This plate closes the underside of a spraying drone's tail frame and ties its members together. Datum: the rotors' centre, tail toward −y. Positions are mirrored about x = 0 unless marked *.

- Side rails, x 125 to 150, M4: x 142, y −241, −203, −145, −108, −54.
- Arm tubes, M4: (141.8, −265.7), (127, −289.4), (107, −244), (92.2, −267.7); also (150.3, −272.8)* and (−137.1, −294)*.
- Cross walls, M3: y −321 at x 20 and 75; y −163 and −52 at x 0 and 105.
- Circuit board, M3: x 25, y −224 ±37.
- Battery guides, 250 x 89 mm, centred at y −108: keep open.
- Lead grommet*, for a 24 mm hole: (8, −192).
- Hose fittings*, M3 screws from below: (83, −294), (−95, −294), (120, −174).

The tank needs everything ahead of y −44. Each arm brings 43 N m of upward bending; a similar plate lies 41.2 mm above, centre to centre. Expect chemical mist. 3,000 a year.

The plate is flat and full of holes, so I laser-cut it from 1.2 mm 6061-T6 and anodise it. That needs no tooling, and a moved hole costs nothing.

With its partner above, it takes an arm's bending as a pull: 43 N m / 41.2 mm = 1.04 kN. The two arms' sideways pulls balance behind the battery opening, which leaves the 18 mm bar ahead of it little to carry. The lengthwise part passes the opening, and the narrowest place in its way is the 25 mm strip beside it. Less a 4.5 mm hole, it has 24.6 mm². Even if it took the whole pull without the rail, it would see 42 MPa, against a yield near 276 MPa.

The opening is 250 x 92 mm, which leaves 1.5 mm before and behind the guides. M4 holes are 4.5 mm and M3 holes 3.4 mm. The three hose fittings get 4.2 mm holes for press nuts, since nobody can reach a loose nut once the frame is closed. The outline follows the rails and the slanted arm tubes, with 3 mm corners.

The model, in build123d:

```python
"""Tail lower deck."""

from collections import namedtuple
from build123d import *

ROTOR_XY = 516                      # each rotor from both middle planes, spread
ARM_Z = 388
TAIL_HEADING, TAIL_REACH = -32, 376  # right arm, spread; pivot to rotor
NOSE_HEADING, NOSE_REACH = 42, 340
LEAN = 2                            # each motor about its arm, to help yaw
PIVOT_Y = 12
ROOT_SCREW_AT = ((-44, 12.5), (-63, -12.5))  # above, and turned over below
STUB = 40
STUB_BOLT_Y = 14
TAIL_STUB_BOLTS = (-74, -115)
NOSE_STUB_BOLTS = (-120,)
DECK_T = 1.2
BAY_FLOOR = ARM_Z - STUB / 2
BELLY = BAY_FLOOR - DECK_T
RAIL_IN = 125
RAIL_OUT = 150
PORT_D = 24
TAIL_RAIL_BOLTS = (-145, -54)
NOSE_RAIL_BOLTS = (55, 92, 129)
WALL_SCREW_IN = 8
END_WALL_SCREWS = (-75, -20, 20, 75)
BULKHEAD_SCREWS = (-105, 0, 105)
END_WALLS = ((-329, 1), (355.3, -1))  # back of the web, and the way the flanges point
BULKHEADS = ((-155, -1), (-44, -1), (84, 1))
TAIL_DECK = [(123, -328), (159, -270), (RAIL_OUT, -250), (RAIL_OUT, -44)]  # right half
NOSE_DECK = [(RAIL_IN, 84), (RAIL_IN, 45), (RAIL_OUT, 45), (RAIL_OUT, 138), (195, 199), (167, 230), (96, 355)]
HATCH = (76, 88)
COVER_SCREWS = (88, 92)
DECK_PORTS = ((-72, 240), (72, 240))
LEAD_PORT = (8, -192)
BOARD_SCREWS = (50, 74)
TAIL_BOARD_Y = -224
NOSE_BOARD_Y = 164
M3_CLEAR, M4_CLEAR = 3.4, 4.5
PRESS_NUT_HOLE = 4.2
TANK_KEY_X, TANK_KEY = 22, (10, 14)  # tabs of the nose lower deck only, none on this plate: x, then width and reach
BATTERY_Y = -108
GUIDE_W = 89
BATTERY_KEY = (12, 9)
LATCH_PEG_AT = 6
LATCH_SLOT_W = 3.2
LATCH_TURN = 90
LEG_X = 142
LEG_Y = (-222, 179)
LEG_BOLT = 19
BRACKET_T = 1.5
PUMP_EARS = [(x, z) for x in (-30, 30) for z in (-10, -50)]
PUMP_AT = (-70, 185, 310)
PUMP_BACK = 26
PUMP_BRACKET = (76, 26, 116, [(x, 16, M4_CLEAR) for x in (-22, 22)], [(x, BELLY - PUMP_AT[2] - z, M4_CLEAR) for x, z in PUMP_EARS] + [(0, 36, 30), (0, 84, 36)])
HOSE_Z = 355
TEE_FOOT = (11, 11)
METER_AT = (5, 266)
METER_EAR = 22
TEES = (((98, 266), 90), ((98, 324), 180), ((72, -305), 0))  # place and heading of the run
HOSE_CLIPS, HOSE_CLIP_FOOT = (((-94, 324), 180), ((-95, -305), 0), ((131, 108), 90), ((131, -174), 90)), 11
ANTENNAS, ANTENNA_STUD = ((-50, 298), (50, 298)), 6
OVER = Rot(180, 0, 0)
Arm = namedtuple("Arm", "name side end reach hand fold root flip swing motor")


def lay_arm(side, end, fold=0):
    """The frames of one arm. hand is +1 where it folds, and its rotor turns, anticlockwise."""
    heading, reach = (TAIL_HEADING, TAIL_REACH) if end < 0 else (NOSE_HEADING, NOSE_REACH)
    hand = -side * end
    root = Pos(side * ROTOR_XY, end * ROTOR_XY, ARM_Z) * Rot(0, 0, heading if side > 0 else 180 - heading) * Pos(-reach, 0, 0)
    swing = root * Pos(0, hand * PIVOT_Y, 0) * Rot(0, 0, hand * fold) * Pos(0, -hand * PIVOT_Y, 0)
    name = ("tail " if end < 0 else "nose ") + ("right" if side > 0 else "left")
    return Arm(name, side, end, reach, hand, fold, root, Rot(0 if hand > 0 else 180, 0, 0), swing, swing * Pos(reach, 0, 0) * Rot(hand * LEAN, 0, 0))


def point(frame, x=0, y=0, z=0):
    return [round(v, 4) for v in (frame * Pos(x, y, z)).position]


def leg_bolts(side, end):
    return [(side * LEG_X, LEG_Y[end > 0] + y) for y in (-LEG_BOLT, LEG_BOLT)]


def stub_bolts(side, end):
    along = TAIL_STUB_BOLTS if end < 0 else NOSE_STUB_BOLTS
    return [tuple(point(lay_arm(side, end).root, x, y)[:2]) for x in along for y in (-STUB_BOLT_Y, STUB_BOLT_Y)]


def rail_bolts(side, end):
    return [(side * LEG_X, y) for y in (TAIL_RAIL_BOLTS if end < 0 else NOSE_RAIL_BOLTS)]


def wall_screws(end):
    rows = [(END_WALL_SCREWS, wall) for wall in END_WALLS] + [(BULKHEAD_SCREWS, wall) for wall in BULKHEADS]
    return [(x, y + toward * WALL_SCREW_IN) for xs, (y, toward) in rows for x in xs if y * end > 0]


def corners(size, y=0):
    return [(i * size[0] / 2, y + j * size[1] / 2) for i in (-1, 1) for j in (-1, 1)]


def fitting_frame(at, heading):
    return Pos(*at, HOSE_Z) * Rot(0, 0, heading)


def fitting_screws():
    """Where tees, hose clips and flow meter are screwed under the lower decks."""
    tees = [point(fitting_frame(*tee), *TEE_FOOT) for tee in TEES]
    clips = [point(fitting_frame(*clip), 0, HOSE_CLIP_FOOT) for clip in HOSE_CLIPS]
    return [tuple(p[:2]) for p in tees + clips] + [(METER_AT[0], METER_AT[1] + y) for y in (-METER_EAR, METER_EAR)]


def outline(points, plane=Plane.XY, radius=0, inset=0):
    """A polygon on a plane, drawn in by inset, with rounded corners."""
    with BuildSketch(plane) as sketch:
        Polygon(*points, align=None)
        if inset:
            offset(amount=-inset, kind=Kind.INTERSECTION)
        if radius:
            fillet(sketch.vertices(), radius)
    return sketch.sketch


def both_sides(half):
    return half + [(-x, y) for x, y in reversed(half)]


def pad(width, length, radius, at=(0, 0), plane=Plane.XY):
    with BuildSketch(plane) as sketch:
        with Locations(at):
            RectangleRounded(width, length, radius)
    return sketch.sketch


def discs(d, places=((0, 0),), plane=Plane.XY):
    with BuildSketch(plane) as sketch:
        with Locations(*places):
            Circle(d / 2)
    return sketch.sketch


BATTERY_BAY = (2 * RAIL_IN, GUIDE_W + 3)
PUMP = Pos(*PUMP_AT) * Rot(0, 0, 90)
PUMP_MOUNT = PUMP * Pos(0, PUMP_BACK + BRACKET_T, BELLY - PUMP_AT[2]) * OVER


def root_screws(arm):
    """The seats of the screws in a root knuckle; at the tail the inner pair goes through the decks."""
    return [arm.root * turn * Pos(*at, STUB / 2 + DECK_T * (inner and arm.end < 0)) for inner, at in enumerate(ROOT_SCREW_AT) for turn in (OVER, HERE)]


def latch_frame(side):
    return Pos(side * LEG_X, BATTERY_Y) * Rot(0, 0, 90 - 90 * side)


def deck_holes(end, upper):
    """The round holes of one deck, by diameter."""
    board_y = TAIL_BOARD_Y if end < 0 else NOSE_BOARD_Y
    bolts = [at for side in (-1, 1) for at in leg_bolts(side, end) + stub_bolts(side, end) + rail_bolts(side, end)]
    if end < 0:
        bolts += [tuple(point(frame)[:2]) for side in (-1, 1) for frame in (latch_frame(side), root_screws(lay_arm(side, end))[2 + upper])]
    if upper:
        return {M3_CLEAR: wall_screws(end), PRESS_NUT_HOLE: corners(COVER_SCREWS, board_y), M4_CLEAR: bolts}
    holes = {M3_CLEAR: wall_screws(end) + corners(BOARD_SCREWS, board_y), PRESS_NUT_HOLE: [at for at in fitting_screws() if at[1] * end > 0], M4_CLEAR: bolts}
    if end > 0:
        bolts += [tuple(point(PUMP_MOUNT, x, y)[:2]) for x, y, _ in PUMP_BRACKET[3]]
        holes[ANTENNA_STUD + 0.5] = ANTENNAS
    return holes


def latch_slot():
    """Its ends stop the latch's peg, shut and open."""
    with BuildSketch() as slot:
        with BuildLine(mode=Mode.PRIVATE) as path:
            CenterArc((0, 0), LATCH_PEG_AT, 180, LATCH_TURN)
        SlotArc(path.wire(), LATCH_SLOT_W)
    return slot.sketch


HERE = Location()
end = -1
upper = False

with BuildPart() as plate:
    with BuildSketch():
        add(outline(both_sides(TAIL_DECK if end < 0 else NOSE_DECK), radius=3))
        if end < 0:
            add(pad(*BATTERY_BAY, 1, (0, BATTERY_Y)), mode=Mode.SUBTRACT)
            if upper:
                add(pad(BATTERY_KEY[0], 2 * BATTERY_KEY[1], 3, (0, BATTERY_Y + BATTERY_BAY[1] / 2)))  # stops a battery that is the wrong way round
                add([latch_frame(side) * latch_slot() for side in (-1, 1)], mode=Mode.SUBTRACT)
        else:
            add(discs(PORT_D, DECK_PORTS), mode=Mode.SUBTRACT)
            if not upper:
                add([pad(TANK_KEY[0], 2 * TANK_KEY[1], 4, (x, NOSE_DECK[0][1])) for x in (-TANK_KEY_X, TANK_KEY_X)])
        if upper:
            add(pad(*HATCH, 8, (0, TAIL_BOARD_Y if end < 0 else NOSE_BOARD_Y)), mode=Mode.SUBTRACT)
        elif end < 0:
            add(discs(PORT_D, [LEAD_PORT]), mode=Mode.SUBTRACT)
        for d, places in deck_holes(end, upper).items():
            add(discs(d, places), mode=Mode.SUBTRACT)
    extrude(amount=DECK_T)

result = plate.part
```
